- Ends the rotation of a robot's column by striking a fixed pin, 1° past a range of ±175°.
- It hangs under the column on a downward face of 36 x 88 mm, the long side along the motion. The face's centre is 186 mm from the rotation axis, opposite the pin at mid-range.
- That face has two M10 threads 31 mm either side of centre and two Ø12 pin holes 14 mm either side, all along the motion.
- The pin is round, Ø30, and stands 200 mm from the axis. Its top, 21 mm below the face, is a blade 14 wide along the motion, 30 long radially and 16 high.
- The drive pushes with 15 kN; a crash gives up to 59 kN. The pin may bend, but this part may not.
- It must be replaceable on site. Yearly need: 300.

The pin is meant to bend first, so the dog is milled from 450 HB wear steel. A foot of 36 x 88 x 18 carries a tooth 12 thick, 36 long and 16 high.

The thickness sets the angle. Half the tooth and half the blade make 13 mm, which at the blade's inner corner, 187 mm from the axis, is 4.0°. Contact therefore comes at 176°.

The tooth overlaps the blade by 13 mm in height. At 59 kN its root sees 59,000 x 9.5/(36 x 12²/6) = about 650 MPa, well below the yield of such steel.

Two Ø12 dowels take the shear, about 260 MPa each in a crash, and the two M10 hold the dog up and keep it from tilting. The 59 kN act 27.5 mm below the column's face, a moment of about 1,620 N m. With the foot bearing on its far end, the screw on the struck side is pulled with about 21 kN, so the screws must be of class 8.8 or better, whose proof load in M10 is about 34 kN. The blade passes only 3 mm under the foot, so the screw heads are sunk 0.5 mm below its surface.

The model, in OpenSCAD:

```openscad
// Stop dog of the column's rotation, drawn upside down: z = 0 is the face against the column, and +z points down in use. x is radial, y along the motion.

$fn = 96;
eps = 0.01;

CLEARANCE = 11;  // M10, ISO 273
COUNTERBORE = [17, 10.5];  // diameter, depth

SADDLE = [36, 88];
SADDLE_R = 6;
DOG_FOOT_T = 18;
DOG_TOOTH = [SADDLE[0], 12];
DOG_TOOTH_H = 16;
DOG_SCREWS = [[0, -31], [0, 31]];
DOG_DOWELS = [[0, -14], [0, 14]];
DOG_DOWEL_D = 12;  // reamed

module oblong(size, r = 0) {
    offset(r = r) offset(delta = -r) square(size, center = true);
}

module screw_hole() {
    translate([0, 0, -eps])
        cylinder(d = CLEARANCE, h = DOG_FOOT_T + 2 * eps);
    translate([0, 0, DOG_FOOT_T - COUNTERBORE[1]])
        cylinder(d = COUNTERBORE[0], h = COUNTERBORE[1] + 1);
}

module dowel_hole() {
    translate([0, 0, -eps])
        cylinder(d = DOG_DOWEL_D, h = DOG_FOOT_T + 2 * eps);
}

module dog() {
    difference() {
        union() {
            linear_extrude(DOG_FOOT_T) oblong(SADDLE, SADDLE_R);
            linear_extrude(DOG_FOOT_T + DOG_TOOTH_H) oblong(DOG_TOOTH);
        }
        for (p = DOG_SCREWS) translate(p) screw_hole();
        for (p = DOG_DOWELS) translate(p) dowel_hole();
    }
}

dog();
```
